A small servo motor drives a robot's forearm through a toothed belt. This part fixes the motor to the end of the belt case and lets a fitter set the belt's tension.
- Motor: 60 mm square, spigot 50 × 3 mm, flange 7 mm thick, four holes for M5 × 12 on 70 mm at 45°.
- Case end: 92 mm high. Along the belt's pull it reaches 35.5 mm from the motor's centre on one side and 32.5 on the other. The robot's elbow housing stands against the 35.5 mm side, and beside the plate too; the other side is open.
- Case threads: four M4, at ±20 mm along the pull and ±38.5 mm across it.
- Travel: at least ±3 mm along the pull.
- The tension screws must be reachable with the motor fitted.
- Motor torque peaks at 2.5 N m.
- It is visible on the finished robot; 400 a year.

Tension needs one straight slide, and four slots in a flat plate give it without any other part. The plate is 6.35 mm mild steel, cut by laser. That thickness gives the motor's M5 screws 5 mm of thread, so no nuts are needed behind it.

The slots are 4.8 mm wide and 8 mm between end centres, which lets the motor move 4 mm either way. They lie 38.5 mm from the middle. The motor's side is at 30, so the 7 mm screw heads stay clear of it and a key reaches them.

The plate measures 62 × 92 mm, as high as the case and a little narrower. Slid 4 mm toward the elbow housing, it stops 0.5 mm short of it; slid 4 mm the other way, it stands 2.5 mm past the case, where nothing is in its way. A 50.3 mm hole takes the motor's spigot. Tumbling breaks the edges before the plate is painted black.

The part in OpenSCAD (millimetres):

```openscad
// J4 motor plate.

$fn = 96;

PLATE = 6.35;
MOTOR_PILOT = 50;
MOTOR_BOLTS = [70, 4, 5, 45];  // pcd, count, size, start
CASE_HEIGHT = 92;
J4_PLATE_WIDTH = 62;
J4_PLATE_SCREWS = [20, 38.5];
J4_SLIDE = 8;
CASE_CORNER = 3;
eps = 0.01;

// The points of a bolt circle.
module ring(bolts) {
    for (k = [0 : bolts[1] - 1])
        rotate(bolts[3] + 360 * k / bolts[1])
            translate([bolts[0] / 2, 0])
                children();
}

module rectangle(length, width, radius) {
    offset(r = radius)
        square([length - 2 * radius, width - 2 * radius], center = true);
}

module slot(slide, d) {
    hull()
        for (x = [-slide / 2, slide / 2])
            translate([x, 0])
                circle(d = d);
}

// The slots let a motor slide to tension its belt.
module slotted_plate(length, width, corner, screws, slide) {
    difference() {
        rectangle(length, width, corner);
        circle(d = MOTOR_PILOT + 0.3);
        for (x = [-screws[0], screws[0]], y = [-screws[1], screws[1]])
            translate([x, y])
                slot(slide, 4.8);
    }
}

module j4_motor_plate() {
    difference() {
        linear_extrude(PLATE)
            slotted_plate(J4_PLATE_WIDTH, CASE_HEIGHT, CASE_CORNER, J4_PLATE_SCREWS, J4_SLIDE);
        translate([0, 0, -eps])
            ring(MOTOR_BOLTS)
                cylinder(d = MOTOR_BOLTS[2], h = PLATE + 2 * eps);
    }
}

j4_motor_plate();
```
